All 30 A of a solar branch connector leaves through this contact. It takes a 4.0 mm pin, by way of a separate spring band, and sits in a plastic nose. Quantity is 200,000 a year, outdoors at up to 85 °C.

Dimensions run forward from the housing's rear face. The bore is 6.0 mm for 2.5, then tapers evenly to 5.56 at 43.8, where a lip with a 4.2 mm opening closes it. The pin's tip comes back to 35.5. The band is 8 mm long and 4.74 mm across when free; it has to be sprung in from the front and must not slide deeper.

To the rear, a 1.5 mm copper plate lies on the axis, its edge at -2, in a notch 6.8 mm wide; a facing contact begins at -6.5. Plastic is injected round this end afterwards and must not get into the bore.

Copper carries the 30 A, and heading gives the long stepped blank with little waste; the slot, the bore and a cross hole are cut afterwards.

The 6.8 mm head is 5 mm long and slotted 3 mm deep to straddle the plate, where it is laser-welded. A knurled 6.06 mm seat grips the 6.0 bore and stops the melt. The shank is 5.5 mm across, so it fits closely at the front of the nose and backs its thin wall, and it ends at 43.5, just short of the lip.

A 4.2 mm bore, 11 mm deep, clears the pin. Its first 8 mm is opened to 4.7 mm, so the band springs against the wall and stops at the step. The copper left round the band is 6.4 mm², or 4.7 A/mm² at the full current, which leaves along that length. A 0.2 mm chamfer leads the band in. I tin the contact after welding, so a 1.2 mm cross hole lets the bath flow through the blind bore.

The model, in CadQuery:

```python
"""Socket contact."""

from math import radians, tan
import cadquery as cq

LENGTH = 104
TAIL_L = 12
SEAT_R, SEAT_L = 3, 2.5  # the contact plugs this seat against the melt
NOSE_L = 22.5
PLUG_L = 12
BAR_T = 1.5
HEAD_R, HEAD_L, LAP = 3.4, 5, 3
ROOT_R, PRESS = 2.9, 0.06  # the root fills the housing's tail; a rolled knurl stands proud of its seat
LIP_L = 3  # finger-safe; a socket that lay deeper in the nose would lose its overlap with a PV male pin
SOCKET_R, SOCKET_BORE_R, SOCKET_DEPTH = 2.75, 2.1, 11
FLUSH_D, FLUSH_BACK = 1.2, 10  # lets the tin bath through the socket's bore
RECESS_R, LEAD_IN = 2.35, 0.2
BAND_L = 8
PLUG_X = LENGTH - NOSE_L
SOCKET_X = PLUG_X - PLUG_L - TAIL_L
SOCKET_L = LENGTH - LIP_L - SOCKET_X


def contact_head(radius):
    """Half section of a contact from the end of its head to its shank; the shoulder is at 0."""
    plug_r = SEAT_R + PRESS / 2
    return [(-HEAD_L, 0), (-HEAD_L, HEAD_R - 0.4), (-HEAD_L + 0.4, HEAD_R), (0, HEAD_R), (0, plug_r),
            (SEAT_L, plug_r), (TAIL_L, ROOT_R), (TAIL_L + (ROOT_R - radius) / tan(radians(30)), radius)]


def fork():
    """The slot by which a contact's head straddles the busbar, with no gap for the weld to bridge."""
    return cq.Workplane("XY").box(2 * LAP, 3 * HEAD_R, BAR_T).translate((-HEAD_L, 0, 0))


step, floor = SOCKET_L - BAND_L, SOCKET_L - SOCKET_DEPTH
socket = (
    cq.Workplane("XY")
    .polyline([*contact_head(SOCKET_R), (SOCKET_L, SOCKET_R), (SOCKET_L, 0)])
    .close()
    .revolve(360, (0, 0, 0), (1, 0, 0))
    .cut(fork())
)

# Drilled bore, opened out to take the band
bore = (
    cq.Workplane("XY")
    .polyline([(SOCKET_L, 0), (SOCKET_L, RECESS_R + LEAD_IN), (SOCKET_L - LEAD_IN, RECESS_R), (step, RECESS_R),
               (step, SOCKET_BORE_R), (floor, SOCKET_BORE_R), (floor - SOCKET_BORE_R / tan(radians(70)), 0)])
    .close()
    .revolve(360, (0, 0, 0), (1, 0, 0))
)
flush = cq.Workplane("XY").center(SOCKET_L - FLUSH_BACK, 0).circle(FLUSH_D / 2).extrude(SOCKET_R)

result = socket.cut(bore).cut(flush)
```
